An underwater body hangs from its tow cable at this part, which also lets the tow arm swing fore and aft. Snatch load: 18 kN along the arm.

Datum is the swing axis, at the middle of the part. The cradle's two side plates have inner faces at 31.5 mm to each side and are 12 thick. Their bronze bushes are bored 25.2 and reach from 29.5 to 40.5.

The cable is 11.4 mm and already ends in a steel socket, 35.8 across and 70 long, with a flat upper face around a 13 mm hole. A groove 9 wide and 2 deep runs around it, its middle 14 below that face. The socket must bear directly on this part, come in from below and be held there when the cable is slack. The cable can't be threaded through, so it has to enter from the side, astern.

Two 5 mm arm plates, 12 apart, rise from the level of the axis and are joined to the part. Sea water; one a year.

The cable's pull should go straight from socket to bushes, so the part is a trunnion with the socket inside it: a barrel 64 mm across and 58 long between two 24.94 mm journals. It is turned from stainless steel 316, and the arm plates are welded around the barrel's upper half, clear of the socket's way in.

A 36 mm bore from below ends 14 mm above the axis. The socket's face bears there on about 630 mm², at 29 MPa, with 18 mm of steel above it on the centre line. A 12 mm slot runs the full height of the barrel astern and lets the cable in sideways; the socket, being wider, can't follow it out. An M8 set screw from ahead stands in the socket's groove and holds it when the cable is slack.

Each journal takes 9 kN, 6 mm from the barrel's face: 54 N·m on 1,523 mm³, or 35 MPa. The barrel has 0.5 mm of end play at each bush.

The part in FreeCAD (millimetres):

```python
"""Tow pin. A trunnion. The socket bears on its seat, so no weld or bolt of the arm carries the body; the cable goes in by the slot astern.

z runs along the swing axis, y up the arm and x ahead.
"""

import FreeCAD as App
import Part
from FreeCAD import Vector

PIN_D = 25
PIN_PLAY = 0.06
BARREL_D = 64
BARREL_L = 58
BUSH_FLANGE = 2
END_PLAY = 0.5
LINK_T = 12
THRUST_GAP = BUSH_FLANGE + END_PLAY
LINK_Y = BARREL_L / 2 + THRUST_GAP
CHEEK_GAP = 12
SOCKET_D = 36
SOCKET_SEAT = 14


def turned(profile):
    points = [Vector(r, 0, z) for r, z in profile]
    face = Part.Face(Part.makePolygon(points + points[:1]))
    return face.revolve(Vector(0, 0, 0), Vector(0, 0, 1), 360)


PIN_R = (PIN_D - PIN_PLAY) / 2
JOURNAL = [(BARREL_D / 2, BARREL_L / 2 - 1), (BARREL_D / 2 - 1, BARREL_L / 2), (PIN_R, BARREL_L / 2), (PIN_R, LINK_Y + LINK_T - 1), (PIN_R - 1, LINK_Y + LINK_T), (0, LINK_Y + LINK_T)]

body = turned([*((r, -z) for r, z in reversed(JOURNAL)), *JOURNAL])

# Socket for the arm, open at the foot of the barrel
socket = Part.makeCylinder(SOCKET_D / 2, BARREL_D + SOCKET_SEAT, Vector(0, SOCKET_SEAT, 0), Vector(0, -1, 0))

# Cable slot, open astern and round at its inner end
h = CHEEK_GAP / 2
a = Vector(-BARREL_D, -BARREL_D, -h)
b = Vector(0, -BARREL_D, -h)
c = Vector(0, -BARREL_D, h)
d = Vector(-BARREL_D, -BARREL_D, h)
outline = Part.Wire([
    Part.LineSegment(a, b).toShape(),
    Part.Arc(b, Vector(h, -BARREL_D, 0), c).toShape(),
    Part.LineSegment(c, d).toShape(),
    Part.LineSegment(d, a).toShape(),
])
slot = Part.Face(outline).extrude(Vector(0, 2 * BARREL_D, 0))

# Set screw hole, from ahead into the socket
set_screw = Part.makeCylinder(8 / 2, BARREL_D / 2, Vector(SOCKET_D / 2 - 1, 0, 0), Vector(1, 0, 0))

result = body.cut(socket).cut(slot).cut(set_screw).removeSplitter()
Part.show(result)
```
